Design the piece that joins a machine bed to its levelling foot. Take the top of the foot's floor plate as datum; the plate is 220 x 220 mm and 20 mm thick. The underside of the bed's beam, a 100 mm wide tube running lengthwise, lies 155 mm above it. An M16 levelling bolt rises 45 mm out of the plate, 70 mm to the outer side of the centre, and its 24 mm nut must be turned with a spanner after assembly. A separate cross web at mid-width will take the lengthwise sway. Each foot carries up to 5 kN. Everything here is welded, then painted, in a dusty workshop. We need 720 a year.

The load has to pass from a narrow beam to a wide plate and leave the bolt accessible. One strip of 6 mm S235, laser-cut and bent twice, does this as an upturned trough. Inside, it is 110 mm wide at the top and 200 mm at the bottom, and its open ends let the spanner in.

It is 180 mm long, so 20 mm of plate stays free at each end. Stress is low: 5000 / (2 x 6 x 180) = 2.3 MPa in the walls. The bolt's 70 mm offset adds 350 N m, about 5 MPa. The inside bend radius is 8 mm. The lower edges are cut square to the sloping walls, so their outer corners stand 1.7 mm off the plate and leave a groove for the weld.

The part in FreeCAD (millimetres):

```python
"""Foot saddle."""

import FreeCAD as App
import Part
from FreeCAD import Vector

FOOT_H = 200
FOOT_T = 6
FOOT_TOP = 110
FOOT_BASE = 200
SOLE = (220, 220, 20)
SOLE_Z = 25
Y = Vector(0, 1, 0)


def strip(path, t, radii):
    """The section of a bent sheet: the path is one face, and the metal lies to its left."""
    path = [Vector(x, 0, z) for x, z in path]
    ways = [(b - a).normalize() for a, b in zip(path, path[1:])]
    lefts = [w.cross(Y) for w in ways]
    sides = []
    for d in (0, t):
        side = [[path[0] + lefts[0] * d]]
        # every bend turns right, so the path is on the inside of the bends
        for p, a, b, r in zip(path[1:-1], lefts, lefts[1:], radii):
            centre = p - (a + b) * (r / (1 + a.dot(b)))
            middle = (a + b).normalize()
            side.append([centre + v * (r + d) for v in (a, middle, b)])
        side.append([path[-1] + lefts[-1] * d])
        sides.append(side)
    # along the path and back on the other face: single points are corners, three points are a bend
    outline = sides[0] + [points[::-1] for points in sides[1][::-1]]
    edges = []
    for points, following in zip(outline, outline[1:] + outline[:1]):
        if len(points) == 3:
            edges.append(Part.Arc(*points).toShape())
        edges.append(Part.LineSegment(points[-1], following[0]).toShape())
    return Part.Face(Part.Wire(edges))


def fold(path, t, length, radii):
    """A bent sheet, centred along its axis."""
    return strip(path, t, radii).translated(Y * (-length / 2)).extrude(Y * length)


SADDLE_H = FOOT_H - SOLE_Z - SOLE[2] - FOOT_T
SADDLE = [(-FOOT_BASE / 2, 0), (-FOOT_TOP / 2, SADDLE_H), (FOOT_TOP / 2, SADDLE_H), (FOOT_BASE / 2, 0)]

result = fold(SADDLE, FOOT_T, SOLE[1] - 40, [8, 8])
Part.show(result)
```
